This is the left aileron of a survey drone, which swings ±20° about a 2 mm steel wire at 75% of the wing's chord. The chord is 229 mm at the aileron's inboard end and 183 mm outboard, with sections 11.5 to 11% thick and 3.5% camber.

Measured along the hinge from the inboard end, the bay runs from −1 to 359 mm. Its front is a hollow cone about the hinge, 7.5 mm in radius inboard and 5.9 outboard. Two fixed eyes, 4 mm wide and 6.6 mm across, stand at 26 and 185 mm, and a fixed bearing sits in the bay's outboard wall. Bronze bushes of 2 × 3.5 × 4 mm are available. A 2.28 mm horn plate enters from below at 110 mm, with a foot from 2 to 16 mm behind the hinge, and is pushed 18 mm below it with up to 56 N. Air load is about 6 N. One is needed per aircraft, 40 a year.

Air load is small, so stiffness and free movement settle the shape. The aileron is a hollow PA12 sintering, 358 mm long with a 1.1 mm skin, printed with the hinge upright and painted. Both ends are open behind the hinge, so that loose powder is blown straight through.

Its nose is a cone about the hinge, 6.7 mm in radius inboard and 5.1 outboard, so the gap to the wing stays the same as it swings.

Slots 5 mm wide clear the eyes by 0.5 mm on each side. Beside each eye, and at the outboard end, sits a bush, so the wire is loaded in short shear and not in bending. The seats are 3.9 mm for a 3.5 mm bush: the wire lines up the loose bushes first, and adhesive then goes in through 2 mm ports.

At the horn a solid block, 7 mm wide, takes the rod's push. Its slot gives the plate 0.1 mm on each face for the bond.

The model, in build123d:

```python
"""Aileron left, drawn in its place on the aircraft: x runs from the aircraft's middle toward the left wing tip, y aft, z up.

The frame AILERON has the brief's datum: it starts on the hinge at the aileron's inboard end, with x along the hinge, y aft and z up.
"""

import math
from bisect import bisect
from functools import cache
from build123d import *

SKIN = 1.1
END_RIB = 2
WING = [(150, -172, 127, -10, 11.5, 1.5), (300, -152, 125, -10, 11.8, 1.5), (435, -133, 126, -10, 12, 1.5),
        (800, -76, 153, -5, 11.5, 1.5), (1020, -33, 173, -2, 11.2, 1.2), (1200, 15, 189, 1, 11, 1),
        (1330, 61, 203, 5, 10.5, 0.8), (1400, 93, 212, 10, 10, 0.6), (1450, 127, 220, 15, 10, 0.5),
        (1485, 166, 228, 20, 10, 0.5), (1500, 212, 234, 23, 12, 0.5)]
CAMBER, EDGE_T = 3.5, 1  # % of the chord; the trailing edge's thickness
WING_JOINTS = (790, 1165)  # the first is bonded and screwed, the tip is screwed on; set by the printer's room
AILERON_X = (800, 1155)
AILERON_HINGE = 0.75
WIRE_D = 2
WIRE_PLAY = 0.8
EYE_X = (26, 185)
EYE_W = 4
EYE_D = 6.6
HINGE_BUSH = (3.5, 2.03, 4)
HINGE_BUSH_SEAT = 3.9
HINGE_PORT = 2
WIRE_FLOAT = 2
HORN_T = 2.28
HORN_X = 110
CUT, KEEP = Mode.SUBTRACT, Mode.INTERSECT


def between(rows, at):
    """A table's sizes at a station, on curves that pass through its rows and never overshoot them."""
    k = min(max(bisect([row[0] for row in rows], at) - 1, 0), len(rows) - 2)
    step = rows[k + 1][0] - rows[k][0]
    t = (at - rows[k][0]) / step

    def slope(j, i):
        p, q = ((rows[n + 1][i] - rows[n][i]) / (rows[n + 1][0] - rows[n][0]) for n in (max(j - 1, 0), min(j, len(rows) - 2)))
        return 2 * p * q / (p + q) if p * q > 0 else 0

    return [(1 - t) ** 2 * ((1 + 2 * t) * rows[k][i] + t * step * slope(k, i))
            + t ** 2 * ((3 - 2 * t) * rows[k + 1][i] + (t - 1) * step * slope(k + 1, i)) for i in range(1, len(rows[0]))]


def spread(a, b, count):
    return [a + (b - a) * k / (count - 1) for k in range(count)]


def block(x, y, z, at=Location()):
    """A box between two values on each axis."""
    (x0, x1), (y0, y1), (z0, z1) = sorted(x), sorted(y), sorted(z)
    return Solid.make_box(x1 - x0, y1 - y0, z1 - z0, Plane((x0, y0, z0))).moved(at)


def bar(start, way, d, length, at=Location()):
    """A round bar from a point along a direction."""
    return Solid.make_cylinder(d / 2, length, Plane(start, z_dir=way)).moved(at)


def half_thickness(s, chord, thick):
    """NACA four-digit thickness at the share s of the chord, with a blunt trailing edge."""
    edge = min(EDGE_T, chord / 20)
    return thick / 20 * chord * (0.2969 * s ** 0.5 - 0.126 * s - 0.3516 * s ** 2 + 0.2843 * s ** 3 - 0.1036 * s ** 4) + edge / 2 * s


def mean_line(s, chord, camber):
    return camber / 100 * chord * (s * (0.8 - s) / 0.16 if s < 0.4 else (0.2 + 0.8 * s - s * s) / 0.36)


def foil_points(plane, chord, thick, camber, wall=0):
    """An aerofoil with its nose at the plane's origin, by the place round it; with a wall, the room inside it."""
    first, last = 1.5 * wall / chord, 1
    while wall and half_thickness(last, chord, thick) < wall + 0.6:
        last -= 0.0005
    points = {}
    for k in range(-9, 10):
        s = first + (last - first) * (k / 9) ** 2
        half = half_thickness(s, chord, thick)
        rise = (half_thickness(s + 0.001, chord, thick) - half) / (0.001 * chord)
        height = mean_line(s, chord, camber) + math.copysign(half - wall * math.hypot(1, rise), k) * bool(k)
        points[k / 9 * math.sqrt(last)] = plane.from_local_coords((chord * s, height))
    return points


def foil_wire(points):
    return Wire([Edge.make_spline(points, parameters=list(range(len(points)))), Edge.make_line(points[-1], points[0])])


def foil(*sizes):
    return foil_wire(list(foil_points(*sizes).values()))


def wing_station(x):
    """The plane, chord and thickness of the wing's section at x."""
    nose, tail, z, thick, incidence = between(WING, x)
    a = math.radians(incidence)
    return Plane((x, nose, z + (tail - nose) / 2 * math.tan(a)), (0, math.cos(a), -math.sin(a)), (1, 0, 0)), tail - nose, thick


def wing_section(x, wall=0):
    return foil(*wing_station(x), CAMBER, wall)


def wing_point(x, s):
    """The point of the wing's mean line at the share s of the chord, and half the thickness there."""
    plane, chord, thick = wing_station(x)
    return plane.from_local_coords((chord * s, mean_line(s, chord, CAMBER))), half_thickness(s, chord, thick)


@cache
def wing_body(x0, x1, wall=0):
    if x1 > WING_JOINTS[1]:  # the sections crowd toward the tip
        stations = [x0 + (x1 - x0) * math.sin(a) / math.sin(1.4) for a in spread(0, 1.4, 14)]
    else:
        stations = spread(x0, x1, 4)
    return Solid.make_loft([wing_section(x, wall) for x in stations])


(HINGE_ROOT, HINGE_ROOT_HALF), (HINGE_TIP, HINGE_TIP_HALF) = (wing_point(x, AILERON_HINGE) for x in AILERON_X)
AILERON_L = round((HINGE_TIP - HINGE_ROOT).length)
AILERON = Plane(HINGE_ROOT, HINGE_TIP - HINGE_ROOT, (HINGE_TIP - HINGE_ROOT).cross(HINGE_ROOT - wing_point(AILERON_X[0], 0.5)[0])).location
AILERON_NOSE = (HINGE_ROOT_HALF - 0.5, HINGE_TIP_HALF - 0.5)
AILERON_WIRE = (EYE_X[0] - 8, 356)  # where the hinge wire starts, and its length; its end stands out for pliers, under the wing's tip


def hinge_nose(hinge, length, radii, grow, x0, x1):
    """The cone about a hinge that a surface's nose follows, grown by a gap or shrunk by a wall."""
    r0, r1 = (radii[0] + (radii[1] - radii[0]) * x / length + grow for x in (x0, x1))
    plane = Plane((x0, 0, 0), (0, 1, 0), (1, 0, 0))
    return (Solid.make_cylinder(r0, x1 - x0, plane) if r0 == r1 else Solid.make_cone(r0, r1, x1 - x0, plane)).moved(hinge)


def wire_hole(hinge, wire):
    return bar((wire[0] - WIRE_FLOAT, 0, 0), (1, 0, 0), WIRE_D + WIRE_PLAY, wire[1] + 2 * WIRE_FLOAT, hinge)


def moving_bushes(length):
    """The surface's own, each beside a fixed one."""
    return [*(x + EYE_W / 2 + 0.5 for x in EYE_X), length - HINGE_BUSH[2]]


def bush_seats(hinge, starts):
    length = HINGE_BUSH[2]
    return [cut for x in starts for cut in (bar((x, 0, 0), (1, 0, 0), HINGE_BUSH_SEAT, length, hinge),
                                            bar((x + length / 2, 0, 0), (0, 0, -1), HINGE_PORT, 15, hinge))]


def control_surface(hinge, length, radii, skin, room, wire, solid):
    """A hollow surface with a round nose, open at both ends so that the powder is blown through; solid is left full, to take its horn."""
    with BuildPart() as hollow:
        add(hinge_nose(hinge, length, radii, -SKIN, 5, length - 7))
        add(block((-1, length + 1), (SKIN, 100), (-30, 30), hinge))
        add(room, mode=KEEP)
        add([solid, *(block((x - 11, x + 8), (-10, 7), (-30, 30), hinge) for x in EYE_X),
             *(block(ends, (-10, 4), (-30, 30), hinge) for ends in ((-2, 6), (length - 8, length + 2)))], mode=CUT)
    with BuildPart() as p:
        add(hinge_nose(hinge, length, radii, 0, 0, length))
        add(block((0, length), (0, 100), (-30, 30), hinge))
        add(skin, mode=KEEP)
        add(hollow.part, mode=CUT)
        add([block((x - EYE_W / 2 - 0.5, x + EYE_W / 2 + 0.5), (-10, EYE_D / 2 + 1), (-30, 30), hinge) for x in EYE_X], mode=CUT)
        for cut in (*bush_seats(hinge, moving_bushes(length)), wire_hole(hinge, wire)):
            add(cut, mode=CUT)
    return p.part


HORN_FOOT = (2, 16, -2)  # the part of the horn that is bonded in the aileron: from y, to y, up to z


@cache
def make_aileron_left():
    start, end = WING_JOINTS
    boss = block((HORN_X - 3.5, HORN_X + 3.5), (-10, HORN_FOOT[1] + 2), (-30, 30), AILERON)
    with BuildPart() as p:
        add(control_surface(AILERON, AILERON_L, AILERON_NOSE, wing_body(start, end), wing_body(start + END_RIB, end - END_RIB, SKIN), AILERON_WIRE,
                            boss))
        add(block((HORN_X - HORN_T / 2 - 0.1, HORN_X + HORN_T / 2 + 0.1), (HORN_FOOT[0] - 0.1, HORN_FOOT[1] + 0.1), (-20, HORN_FOOT[2]), AILERON),
            mode=CUT)
    return p.part


result = make_aileron_left()
```
